A hose and a cable pass down through the greased, hollow reducer of a robot's tool axis, and this liner keeps the grease off them. Take the rotating output's lower face as zero. Its bore is 80 mm up to 18 mm, then 64 mm; the tool flange's spigot fills it up to 8 mm and carries a 5 mm pin, standing 5 mm proud at 33 mm radius. An O-ring lies in the step at 18 mm. A lip seal for a 60 mm shaft runs from 135 to 143 mm, and a rotary union with a 60 mm bore sits on the top 16 mm, ending at 166 mm, and grips what it sits on with two M6 set screws. The liner must turn the union at up to 51 rpm. The union's two plugs, 37 mm wide together, hang inside. One per robot, 1,000 a year.

Seal and union ask for 60 mm outside, and the plugs for more than 37 mm inside. A 4 mm wall leaves a 52 mm bore and keeps the tube stiff enough to grind.

The foot is a flange 10 mm thick, which fills the space from 8 to 18 mm. The tool flange clamps it there against the O-ring, so it needs no screws of its own. Clamping alone might let it creep, so a 5.2 mm hole takes the drive pin, which turns the tube positively. From the tube to the union, the turn passes by the grip of the union's two set screws.

C45 is turned from hollow bar, which saves boring out a solid one 158 mm long. The seal's land is ground, since a turned surface would wear the lip and pump grease. The rest is blackened against rust.

The model, in OpenSCAD:

```openscad
// J4 cable tube.

$fn = 180;

FLANGE_DROP = 159;
LEAD_IN = 0.7;
PLAY = 0.04;

J4_TUBE_D = 60;
WRIST_DECK = 3;

TOOL_FLANGE_T = 18;
// the spigot enters the carrier, and the tube stands on it
FLANGE_SPIGOT_D = 80;
FLANGE_SPIGOT_H = 8;
J4_TUBE_FLANGE = 10;
// turns the tube, and with it the rotary union
TUBE_PIN = [33, 0];
TUBE_PIN_D = 5;
TUBE_PIN_L = 10;
J4_CARRIER_Z = TOOL_FLANGE_T - FLANGE_DROP;  // in the wrist
J4_TUBE_L = WRIST_DECK + 22 - J4_CARRIER_Z;
J4_TUBE_SEAT = FLANGE_SPIGOT_H + J4_TUBE_FLANGE;

// A drilled hole with its mouth at z = 0, going up into the metal.
module hole(d, depth) {
    r = d / 2;
    rotate_extrude()
        polygon([[0, -1], [r, -1], [r, depth], [0, depth + 0.6 * r]]);
}

// The turned tube and its flange, with a lead-in on each outside corner.
module turned() {
    flange_r = (FLANGE_SPIGOT_D - PLAY) / 2;
    tube_r = J4_TUBE_D / 2;
    bore_r = (J4_TUBE_D - 8) / 2;
    rotate_extrude()
        polygon([
            // outside
            [flange_r - LEAD_IN, FLANGE_SPIGOT_H],
            [flange_r, FLANGE_SPIGOT_H + LEAD_IN],
            [flange_r, J4_TUBE_SEAT - LEAD_IN],
            [flange_r - LEAD_IN, J4_TUBE_SEAT],
            [tube_r, J4_TUBE_SEAT],
            [tube_r, J4_TUBE_L - LEAD_IN],
            [tube_r - LEAD_IN, J4_TUBE_L],
            // inside
            [bore_r + LEAD_IN, J4_TUBE_L],
            [bore_r, J4_TUBE_L - LEAD_IN],
            [bore_r, FLANGE_SPIGOT_H + LEAD_IN],
            [bore_r + LEAD_IN, FLANGE_SPIGOT_H]
        ]);
}

difference() {
    turned();
    translate([TUBE_PIN[0], TUBE_PIN[1], FLANGE_SPIGOT_H])
        hole(TUBE_PIN_D + 0.2, TUBE_PIN_L / 2 + 0.5);
}
```
